Two people lift a 28 to 31 kg rail tractor by two handles that rise through its plastic cover. The plastic would bend under that, so a member under the cover takes each handle's pull to the metal body.

Along the member, from the body's middle:
- It rests on body lips that begin 194 mm out at both ends. M5 screws at ±210 come down through the cover and the member into nuts in the lips.
- The handle's feet, 26 mm across by 17 mm along, stand on it at -85 and +65 and are held by M8 screws from below.
- Height between lip and cover: 19 mm, shared with spacers at the M5 screws. A foam seal crosses 235 mm out.
- Load: 300 N up on one handle, the whole tractor on one side.
- Condensation; 400 a year.

This is a beam on two screws 420 mm apart, pulled up at two places. With 150 N at each foot, the largest moment is about 20.7 N m, at a handle hole.

Flat bar of 31.75 x 6.35 mm keeps 22.75 mm of width beside the 9 mm hole. That gives 20.7 N m / 153 mm³ = 135 MPa, about half the yield of 6061-T6. A 4 mm strip of the same width would see 340 MPa and bend. The bar is also wider than the handle's 26 mm foot, so the foot sits fully on metal, and it leaves almost 13 mm of height for the spacers. The M5 heads still bear on the cover above these, with at most 157 N each, or about 2 MPa on the plastic.

At 460 mm long, the bar has 20 mm beyond each M5 hole and ends 5 mm before the seal. Four holes and two saw cuts are all the work, done in a drilling jig. The handle's holes are off centre by 10 mm, so the bar has a front and a rear end.

The part in CadQuery (millimetres):

```python
"""Handle beam."""

import cadquery as cq

HANDLE_X = 220
HANDLE_Y = -10
HANDLE_SPAN = 150
HANDLE_FEET = [(x, HANDLE_Y + y) for x in (-HANDLE_X, HANDLE_X) for y in (-HANDLE_SPAN / 2, HANDLE_SPAN / 2)]
COVER_SCREW_Y = 210
COVER_SCREWS = [(x, y) for x in (-HANDLE_X, HANDLE_X) for y in (-COVER_SCREW_Y, COVER_SCREW_Y)]
BEAM_W = 31.75
BEAM_T = 6.35
BEAM_L = 460

BEAM_HOLES = {5.5: [(0, y) for _, y in COVER_SCREWS[:2]], 9: [(0, y) for _, y in HANDLE_FEET[:2]]}

beam = cq.Workplane("XY").box(BEAM_W, BEAM_L, BEAM_T, centered=(True, True, False))
for d, spots in BEAM_HOLES.items():
    beam = beam.cut(cq.Workplane("XY").pushPoints(spots).circle(d / 2).extrude(BEAM_T))

result = beam
```
